- Guides a 1/2 x 3/32 inch chain in a derailleur cage; two per derailleur, 400,000 a year.
- Datum: the pulley's middle plane, on its axis.
- Turns on a fixed, oil-soaked steel bush, 7.5 mm outside and 8 mm long.
- Fixed sheet caps close both ends: flat inner faces at ±4.0 mm, and a skirt of 14 mm inside and 15 mm outside reaching in to ±2.5 mm. Cage plates stand at ±4.5 mm.
- The chain is 2.4 mm wide inside; its rollers run at 14.5 mm from the axis.
- Load: about 20 N radial from the chain, 50 N sideways at worst. About 600 rpm at fast pedalling.
- Mud, water and chain oil; it should run quietly.

Quiet running among grit and oil points to a plastic. I mould the pulley in black acetal, which slides well on the steel bush. The radial load makes only 20/(7.5 × 7.6) = 0.35 MPa there.

It has no teeth. A plain rim, 29 mm across and 2 mm wide, enters between the chain's side plates and carries the rollers. The bore is 7.7 mm and the hub 7.6 mm long, for 0.2 mm of play and 0.4 mm of end float.

A groove at each side takes the cap's skirt. The ring outside it, 19 mm across, stands 0.7 mm past the skirt's edge, so dirt has to turn a corner to get in.

The hub wall is 1.9 mm, the web 2.4 mm and the ring 1.4 mm, thin enough to cool evenly. Slight draft and a parting line on the rim's crest let both halves release.

The model, in OpenSCAD:

```openscad
// Pulley.

$fn = 96;

CAGE_GAP = 9;  // for 1/2 x 3/32 inch chain
PULLEY_D = 29;
RIM_W = 2;
CONE_D = 23;
RING_D = 19;
RING_W = 6.4;
CAP_T = 0.5;
PULLEY_HUB_D = 11.5;  // under the caps
PULLEY_WEB = 2.4;
GROOVE_D = 16.2;
PULLEY_BORE = 7.7;
PULLEY_FLOAT = 0.4;
BUSH_L = CAGE_GAP - 2 * CAP_T;

function xy(c) = [c.x, c.y];
function unit(v) = v / norm(v);

// The arc of this radius that rounds corner p between its neighbours a and b.
function fillet(a, p, b, radius) =
    let (
        u = unit(a - p),
        v = unit(b - p),
        inward = unit(u + v),
        half_angle = acos(u * v) / 2,
        centre = p + inward * radius / sin(half_angle),
        turn = 180 - 2 * half_angle,
        side = sign(cross(p - a, b - p)),
        middle = atan2(-inward.y, -inward.x),
        steps = ceil($fn * turn / 360)
    )
    [for (i = [0:steps])
        let (angle = middle + side * turn * (i / steps - 0.5))
        centre + radius * [cos(angle), sin(angle)]];

// An outline through corners [x, y] or [x, y, radius].
module profile(corners) {
    n = len(corners);
    polygon([
        for (i = [0:n - 1])
            let (c = corners[i])
            each len(c) == 3
                ? fillet(xy(corners[(i + n - 1) % n]), xy(c),
                         xy(corners[(i + 1) % n]), c.z)
                : [c]
    ]);
}

// The way back along these corners, on the other side of y = 0.
function mirrored(corners) = [
    for (i = [len(corners) - 1:-1:0])
        let (c = corners[i])
        len(c) == 3 ? [c.x, -c.y, c.z] : [c.x, -c.y]
];

hub = (BUSH_L - PULLEY_FLOAT) / 2;
ring = RING_W / 2;
web = PULLEY_WEB / 2;
lean = 0.1;
half = [
    [PULLEY_BORE / 2, hub],
    [PULLEY_HUB_D / 2 - lean, hub, 0.3],
    [PULLEY_HUB_D / 2, web, 0.5],
    [GROOVE_D / 2, web, 0.5],
    [GROOVE_D / 2 + lean, ring, 0.3],
    [RING_D / 2, ring, 0.3],
    [RING_D / 2 + lean, web + 0.6, 0.5],
    [CONE_D / 2, RIM_W / 2, 1],
    [PULLEY_D / 2 - lean, RIM_W / 2, 0.5],
];

rotate_extrude()
    profile(concat(half, [[PULLEY_D / 2, 0]], mirrored(half)));
```
